- Removable back panel of a rounded vehicle body. It gives access to the electronics.
- Datum: the vehicle's middle, the drive axle's vertical plane, and the ground.
- Neighbouring side panels end 227.5 mm from the middle. Their surface there is about 251 mm behind the axle at 175 mm height, 281 mm at 460 mm, and 251 mm at 740 mm.
- The top panel begins at 741 mm. The body's lower edge is at 175 mm.
- Two upright metal flanges with M5 nuts: at 238 mm height, 284 mm behind the axle, nuts 90 mm either side; and at 702 mm height, 274 mm behind, nuts 70 mm either side.
- Screw heads must not stand out from the body's curve.
- Hand pushes only; wiped down wet.
- One a year.

The panel has to continue the curve of its neighbours and still come off with four screws.

It is vacuum-formed in ABS, drawn at 3 mm and painted like the rest of the body. It is 452 mm wide, which leaves 1.5 mm at each side seam, and it runs from 175 to 740 mm in height. Between its edges it bulges to 311 mm behind the axle, and that double curve stiffens the thin sheet.

The metal flanges lie deeper than the skin. Two wide recesses step in to meet them, one low and one high, with flat floors 287 and 277 mm behind the axle. They sink the M5 heads by about a centimetre. Their walls slope at 45°, so the sheet draws into them without thinning sharply and releases from the form. The floors are drawn without screw holes. A 6 mm hole gives an M5 screw only 0.5 mm each way, and a welded frame of this size can be 1 to 2 mm out, so holes drilled beforehand could miss their nuts by up to 1.5 mm. Drill them once the frame is built: hold the cover in place with even seams, mark its inside with pointed grub screws in the four nuts, and drill 6 mm at the marks.

CAD program (build123d, mm):

```python
"""Rear cover."""

import math
from bisect import bisect
from functools import cache
from itertools import accumulate
from build123d import *

BODY_ROWS = ((140, 305, -724, -360, -40, 278), (175, 322, -734, -360, -40, 290), (230, 339, -742, -360, -40, 301),
             (300, 348, -742, -360, -40, 308), (380, 350, -732, -360, -37, 311), (460, 349, -714, -360, -29, 311),
             (540, 346, -690, -360, -15, 308), (620, 338, -660, -360, 5, 301), (690, 326, -628, -360, 25, 292),
             (740, 312, -603, -360, 40, 283), (790, 292, -575, -360, 55, 271))
FULLNESS = (2.5, 3.2)  # of nose and tail in plan; 2 is an ellipse
WALL = 3
HEM_Z = 175
WAIST_Z = 740
COVER_HALF = 226
RECESSES = ((238, 287, 220, 52), (702, 277, 180, 30))  # in the rear cover: height, floor, width and height of face


def tan(angle):
    return math.tan(math.radians(angle))


def block(x0, x1, y0, y1, z0, z1):
    return Solid.make_box(x1 - x0, y1 - y0, z1 - z0, Plane((x0, y0, z0)))


def plan(row, fullness, count=56):
    """Evenly spaced points round one row, anticlockwise from the nose."""
    z, half, nose, fore, aft, tail = row
    quarter = [(math.sin(k * math.pi / 400), abs(math.cos(k * math.pi / 400))) for k in range(201)]
    fine = [Vector(half * s ** (2 / fullness[0]), fore + (nose - fore) * c ** (2 / fullness[0]), z) for s, c in quarter]
    fine += [Vector(half * c ** (2 / fullness[1]), aft + (tail - aft) * s ** (2 / fullness[1]), z) for s, c in quarter]
    run = [0, *accumulate((b - a).length for a, b in zip(fine, fine[1:]))]
    spots = [(bisect(run, s := run[-1] * 2 * k / count) - 1, s) for k in range(1, count // 2)]
    left = [fine[i] + (fine[i + 1] - fine[i]) * ((s - run[i]) / (run[i + 1] - run[i])) for i, s in spots]
    return [Vector(0, nose, z), *left, Vector(0, tail, z), *(Vector(-p.X, p.Y, z) for p in reversed(left))]


@cache
def skin(rows, inset=0, fullness=FULLNESS):
    """The smooth solid through the rows, with its surface moved in by inset."""
    rings = [plan(row, fullness) for row in sorted(rows)]
    wires = []
    for k, ring in enumerate(rings):
        points = []
        for i, p in enumerate(ring):
            rise = sum(((b[i] - a[i]).normalized() for a, b in list(zip(rings, rings[1:]))[max(k - 1, 0):k + 1]), Vector())
            points.append(p - (ring[(i + 1) % len(ring)] - ring[i - 1]).cross(rise).normalized() * inset)
        if k in (0, len(rings) - 1):  # the two ends stay flat
            level = ring[0].Z + round(sum(p.Z for p in points) / len(points) - ring[0].Z)
            points = [Vector(p.X, p.Y, level) for p in points]
        if rows is BODY_ROWS:  # it closes at the tail
            points = points[len(points) // 2:] + points[:len(points) // 2]
        wires.append(Wire([Edge.make_spline(points, periodic=True, parameters=list(range(len(points) + 1)))]))
    return Solid.make_loft(wires)


@cache
def cover_body(inset):
    with BuildPart() as body:
        add(skin(BODY_ROWS, inset))
        add(block(-COVER_HALF - 20, COVER_HALF + 20, 200, 400, HEM_Z - 20, WAIST_Z + 20), mode=Mode.INTERSECT)
        for z, floor, width, high in RECESSES:
            for rise in (0, 25):
                grow = rise + inset * tan(22.5)
                with BuildSketch(Plane.XZ.offset(inset - floor - rise)):
                    with Locations((0, z)):
                        RectangleRounded(width + 2 * grow, high + 2 * grow, 12 + grow)
            loft(ruled=True, mode=Mode.SUBTRACT)
    return body.part


z, floor = RECESSES[0][:2]
with BuildPart() as cover:
    add(cover_body(0))
    add(block(-COVER_HALF, COVER_HALF, 210, 400, HEM_Z, WAIST_Z), mode=Mode.INTERSECT)
    add(cover_body(WALL), mode=Mode.SUBTRACT)
    # the four screw holes are drilled at fitting, to suit the frame's own nuts

result = cover.part
```
